This nut drives a loose sleeve over a plastic coolant tube and holds it there at 15 bar. Take the face of the fitting's 14 mm hexagon as zero, where the nut must stop: the fitting's M12 x 1 thread lies from 2 to 7 mm. The sleeve's head is 10.8 mm in diameter and 4.5 mm long, and its nose must finish at 7.5 mm. Behind the head is a 9 mm tail, flared to 10 mm after 2.1 mm, by which the sleeve stays in the nut but need not turn with it. Users tighten it to about 8.5 N·m with an ordinary spanner, and 6,000 a year are made.

The sleeve's final place fixes the inside. Its head ends at 7.5 + 4.5 = 12 mm, so a lip starts there. The lip is 2 mm thick, which leaves the flared tail 0.1 mm of play, and its 9.1 mm hole lets the 9 mm tail turn freely. The nut is therefore 14 mm long.

The M12 x 1 thread is 9 mm deep, beyond the end of the fitting's thread, and an 11 mm bore behind it guides the sleeve's head. The mouth is a plain 13.8 mm collar, 2.5 mm long, which lands squarely on the hexagon.

I turn it from 14 mm hexagon bar in 316, the size of the fitting, so one spanner size serves both. The crown is chamfered down to 11 mm, and the corners below it have no groove: a groove there is the customary mark of a left-hand thread, and this thread is right-hand, so a user who trusted it would loosen the tube when meaning to tighten it.

The part in build123d (millimetres):

```python
"""Union nut."""

from math import cos, radians, tan
from build123d import *

PLAY = 0.1  # how much smaller than the flats the land on the hexagon's end is
FITTING_AF = 14
UNION_D = 12
UNION_PITCH = 1
UNION_L, UNION_COLLAR_D, UNION_COLLAR_L = 14, 13.8, 2.5
CROWN_D = 11
UNION_THREAD, LIP_T, LIP_D = 9, 2, 9.1
ON_BASE = (Align.CENTER, Align.CENTER, Align.MIN)


def slope(angle):
    return tan(radians(angle))


def section(points, plane=Plane.XZ):
    """Half section of a round feature, from (diameter, length) points."""
    with BuildSketch(plane) as half:
        with BuildLine():
            Polyline([(d / 2, z) for d, z in points], close=True)
        make_face()
    return half.sketch


def corner_chamfer(af, z, way, land=None):
    """Outline of the 30 degree chamfer on a hexagon's end."""
    land, corners = land or af - PLAY, af / cos(radians(30)) + 1
    return [(land, z), (corners, z + way * (corners - land) / 2 * slope(30))]


def hexagon(af, start, end, crown=None):
    with BuildPart() as bar:
        with BuildSketch(Plane.XY.offset(start)):
            RegularPolygon(af / 2, 6, major_radius=False)
        extrude(amount=end - start)
        outline = corner_chamfer(af, start, 1) + corner_chamfer(af, end, -1, crown)[::-1]
        revolve(section([(0, start), *outline, (0, end)]), Axis.Z, mode=Mode.INTERSECT)
    return bar.part


core, lip = UNION_D - UNION_PITCH, UNION_L - LIP_T
with BuildPart() as nut:
    Cylinder(UNION_COLLAR_D / 2, UNION_COLLAR_L, align=ON_BASE)
    add(hexagon(FITTING_AF, UNION_COLLAR_L, UNION_L, CROWN_D))
    revolve(section([(0, 0), (UNION_D, 0), (UNION_D, UNION_THREAD), (core, UNION_THREAD), (core, lip),
                     (LIP_D, lip), (LIP_D, UNION_L), (0, UNION_L)]), Axis.Z, mode=Mode.SUBTRACT)

result = nut.part
```
